- Control wires cross a short open space between a plug recess and the deck of a 40.5 kV breaker. This part is an earthed screen between them and the high-voltage poles behind.
- Datum: x from the truck's middle, y rearward from the front shield, z from the floor.
- The wires leave the recess floor through a 24 mm hole at x 291, y 69, and enter the steel deck, z 705, at x 291, y 90, through a grommet 32 mm across.
- The recess floor's underside is at z 764.5, and the recess ends at y 87.5. Shield and recess are fitted later, as one unit slid in from the front, and must pass over the screen.
- Screw heads under the recess floor reach back to y 56.
- The nearest pole surface is at y 181, and the poles rise to about z 1600. The earthed shield stands in front.
- No mechanical load. Dry indoor air. 600 a year.

The poles stand behind the wires and rise above them, so the screen has to cover rear and sides, and the top as far as the recess floor does not; the earthed shield already stands in front. A channel open to the front covers rear and sides with two bends, and a flap on its back wall covers the top with a third. It is 2 mm DC01 sheet, laser-cut and folded, and welding it to the deck also earths it.

Inside it is 48 mm wide, which leaves 8 mm on each side of the grommet. Its back wall is 6 mm behind the grommet's rim. The side walls run forward to y 66, beside the hole in the recess floor, and stop 10 mm short of the screw heads.

The height is 58 mm, up to z 763. That leaves 1.5 mm under the recess floor, so the shield unit slides in over the screen without touching.

The recess ends 24.5 mm short of the back wall. Without a flap, an opening of 48 by 24.5 mm would stay above the grommet, and through it the wires would lie open to the poles. So a flap 44 mm wide is folded forward from the back wall's top edge to y 84, with its upper face at z 763. It reaches 3.5 mm under the recess floor and ends 3 mm behind the wires' hole. The two rear corners are notched 4 mm deep, so that the flap's bend is free of theirs, and a gap of 2 mm stays between the flap and each side wall.

The flap lies over the grommet, which can't be put in from straight above. Assembly is asked to bring it in from the front, under the flap, before the shield unit is fitted. The way in is 48 mm wide and 56 mm high, and the grommet is 32 mm across.

It carries no load, so it needs no ribs or flanges to stiffen it. It is coated together with the frame.

CAD program (OpenSCAD, mm):

```openscad
// Lead cover.

$fn = 96;

CASE_TOP = 705;
STEP_Y = 58;
RECESS_Z = [766, 896];
ELBOW_X = [270, 312];
LEAD_HOLE = [(ELBOW_X[0] + ELBOW_X[1]) / 2, 90];

thickness = 2;
inside = thickness; // bend radius
bend = inside + thickness; // outer radius of a bend
flap_y = 84; // front edge of the flap, under the recess floor
eps = 0.01;

x = LEAD_HOLE[0];
y = LEAD_HOLE[1];
rear = y + 24;
top = RECESS_Z[0] - 3;

// A rectangle from corner start to corner end, with its two rear corners rounded.
module outline(start, end, radius) {
    hull() {
        translate(start)
            square([end[0] - start[0], end[1] - radius - start[1]]);
        for (u = [start[0] + radius, end[0] - radius])
            translate([u, end[1] - radius])
                circle(radius);
    }
}

// The section of bent sheet: three sides, open at the front.
module folded(thickness, start, end) {
    difference() {
        outline(start, end, inside + thickness);
        outline([start[0] + thickness, start[1] - eps],
                [end[0] - thickness, end[1] - thickness], inside);
    }
}

union() {
    // The channel; its rear corners are notched beside the flap's bend.
    difference() {
        translate([0, 0, CASE_TOP])
            linear_extrude(top - CASE_TOP)
                folded(thickness, [x - 26, STEP_Y + 8], [x + 26, rear]);
        translate([x - 26 - eps, rear - bend, top - bend])
            cube([52 + 2 * eps, bend + eps, bend + eps]);
    }

    // The back wall between the corners, with the flap; its section is drawn in y and z.
    translate([x - 26 + bend, 0, 0])
        rotate([90, 0, 90])
            linear_extrude(52 - 2 * bend)
                difference() {
                    folded(thickness, [STEP_Y, CASE_TOP], [rear, top]);
                    translate([STEP_Y - 1, CASE_TOP - 1])
                        square([flap_y - STEP_Y + 1, top - CASE_TOP + 2]);
                }
}
```
